A servo's gear train needs its fastest compound gear, which takes the motor's motion from deck level up to a wheel near the cover. Heights are from the deck, distances from this gear's own axis, in mm.

1. Runs free on a fixed steel pin, 1.2 across. The lower seat is a post 2.8 across, up to 1.25; the upper seat starts at 8.95.
2. Driven by a brass pinion: 8 teeth, module 0.3, 20°, shift +0.4, 7.05 away, teeth 0.1 to 2.5.
3. Drives a wheel of PPS with 40% glass fibre: 35 teeth, module 0.35, 20°, shift -0.4, 7.525 away, teeth 6.1 to 8.8.
4. Other gears pass over it from 1.7 upward; between 1.7 and 5.6 they leave a radius of 3.4 round the axis.
5. Stall: 4.6 N on the driven teeth, 18 N on the driving teeth. About 3,300 rpm unloaded.
6. Greased, quiet, 50,000 a year.

The centres give the teeth: 2 x 7.05 / 0.3 - 8 = 39 on the wheel and 2 x 7.525 / 0.35 - 35 = 8 on the pinion.

Speed is high and load low, so acetal suits: it slides well on steel and brass and runs quietly. The glass in the driven wheel can wear the small teeth, though, so a life test with grease must prove them. The pinion teeth see 18 / (2.7 x 0.35 x 0.3) = about 64 MPa at stall, against 65 for acetal. That leaves no reserve, so stall tests must prove it.

The wheel has to pass under its neighbours, so it is 1.1 mm thick and lies from 0.3 to 1.4. The pin's post stands higher than the wheel's underside, so the wheel has a 3.4 mm recess round it. The bore, 1.23 mm, starts above the recess and runs 7.4 mm, which keeps the gear upright. A 4.8 mm neck carries the torque up to the small teeth.

It is injection moulded, with a pin gate on the flat side. The wheel can sink to 0.15 mm above the deck, where a gate stub 0.2 mm high would rub. So the gate lies in a dimple, 1.5 mm across and 0.3 mm deep, midway between the recess and the teeth. The stub then ends 0.1 mm inside the flat side, and the wheel is still 0.8 mm thick there. Both sets of teeth and the bore lie in the other mould half, so they run true.

The model, in build123d:

```python
"""First gear. Z = 0 is the wheel's underside, 0.3 above the deck; FIRST_Z, FIRST_TOP and THIRD_TOP count from 20 below the deck."""

import math
from build123d import *

DRAFT = 0.5
EDGE = 0.3
STAGES = [(0.3, 8, 39, 0.4, 1.25, 20, 0.16), (0.35, 8, 35, 0.4, 1.25, 20, 0.16), (0.4, 8, 32, 0.3, 1.22, 25, 0.2), (0.6, 8, 25, 0.3, 1.2, 25, 0.15)]
PINION_ADDENDUM, ROOT_ROUND = 0.9, 0.4  # in modules
PINION_THINNING = [0.08, 0.08, 0.06, 0.06]  # each pinion's share of the backlash, in modules, which leaves a land on its tips; the wheel takes the rest
WHEEL_ADDENDUM = [1, 0.92, 0.95, 0.95]  # in modules; the shortened tips clear the round roots of the moulded pinions
GEAR_GAP = 0.3
FIRST_Z, FIRST_FACE, FIRST_HUB_D, FIRST_TOP = 20.3, 1.1, 4.8, 28.8
THIRD_TOP = 25.6
SMALL_PIN = (1.2, 10)
PIN_PLAY = 0.03
FIRST_POST_D = 2.8
GATE_AT, GATE_DIMPLE = (3.5, 0), (1.5, 0.3)  # the dimple's width and depth, which keep the gate's stub off the deck


def level(z):
    return Plane.XY.offset(z)


def spur(module, teeth, shift, addendum, dedendum, pressure_angle, thinning):
    """An involute spur gear's section with fully rounded roots, and a tooth on +X."""
    alpha, pitch = math.radians(pressure_angle), module * teeth / 2
    base, root, tip = pitch * math.cos(alpha), pitch + module * (shift - dedendum), pitch + module * (shift + addendum)
    involute = lambda angle: math.tan(angle) - angle
    half = lambda r: (math.pi / 2 + 2 * shift * math.tan(alpha) - thinning) / teeth + involute(alpha) - involute(math.acos(min(base / r, 1)))
    polar = lambda r, angle: (r * math.cos(angle), r * math.sin(angle))
    foot, step = max(base, root + ROOT_ROUND * module), 2 * math.pi / teeth
    flank = [[foot + part * (tip - foot) for part in arc] for arc in ((0, 0.12, 0.35), (0.35, 0.65, 1))]
    with BuildSketch(mode=Mode.PRIVATE) as sketch:
        with BuildLine():
            for turn in (k * step for k in range(teeth)):
                for side in (-1, 1):
                    for radii in flank:
                        ThreePointArc([polar(r, turn + side * half(r)) for r in radii])
                ThreePointArc([polar(tip, turn + side * half(tip)) for side in (-1, 0, 1)])
                ThreePointArc(polar(foot, turn + half(foot)), polar(root, turn + step / 2), polar(foot, turn + step - half(foot)))
        make_face()
    return sketch.sketch


def pinion_teeth(stage):
    module, teeth, _, shift, *form, _ = STAGES[stage]
    return spur(module, teeth, shift, PINION_ADDENDUM, *form, PINION_THINNING[stage])


def wheel_teeth(stage):
    module, _, teeth, shift, *form, backlash = STAGES[stage]
    return spur(module, teeth, -shift, WHEEL_ADDENDUM[stage], *form, backlash - PINION_THINNING[stage])


def boss(places, d, start, end, draft=0.0, mode=Mode.ADD):
    """Round bosses along Z, d across at start, that narrow by draft on their way to end."""
    with BuildSketch(level(start), mode=Mode.PRIVATE) as sketch:
        with Locations(places):
            Circle(d / 2)
    extrude(sketch.sketch, amount=end - start, taper=draft, mode=mode)


def bore(places, d, mouth, end, draft=0.0, lead_in=0.0):
    """Cored holes along Z, with a chamfer at the mouth."""
    boss(places, d, mouth, end, draft, Mode.SUBTRACT)
    if lead_in:
        boss(places, d + 2 * lead_in, mouth, mouth + math.copysign(1.5 * lead_in, end - mouth), 45, Mode.SUBTRACT)


def rims(part, z, d):
    """The round edges of one diameter at one height."""
    return [e for e in part.edges().filter_by(GeomType.CIRCLE) if abs(e.arc_center.Z - z) < 0.01 and abs(2 * e.radius - d) < 0.1]


neck, top = THIRD_TOP - FIRST_Z, FIRST_TOP - FIRST_Z
with BuildPart() as gear:
    extrude(wheel_teeth(0), amount=FIRST_FACE)
    boss([(0, 0)], FIRST_HUB_D, FIRST_FACE, neck, DRAFT)
    fillet(rims(gear, FIRST_FACE, FIRST_HUB_D), EDGE)
    extrude(level(neck) * pinion_teeth(1), amount=top - neck)
    bore([(0, 0)], FIRST_POST_D + 2 * GEAR_GAP, 0, FIRST_FACE, DRAFT)  # room for the pin's seat
    bore([GATE_AT], GATE_DIMPLE[0], 0, GATE_DIMPLE[1], DRAFT)  # room for the gate's stub
    bore([(0, 0)], SMALL_PIN[0] + PIN_PLAY, FIRST_FACE, top, lead_in=0.2)

result = gear.part
```
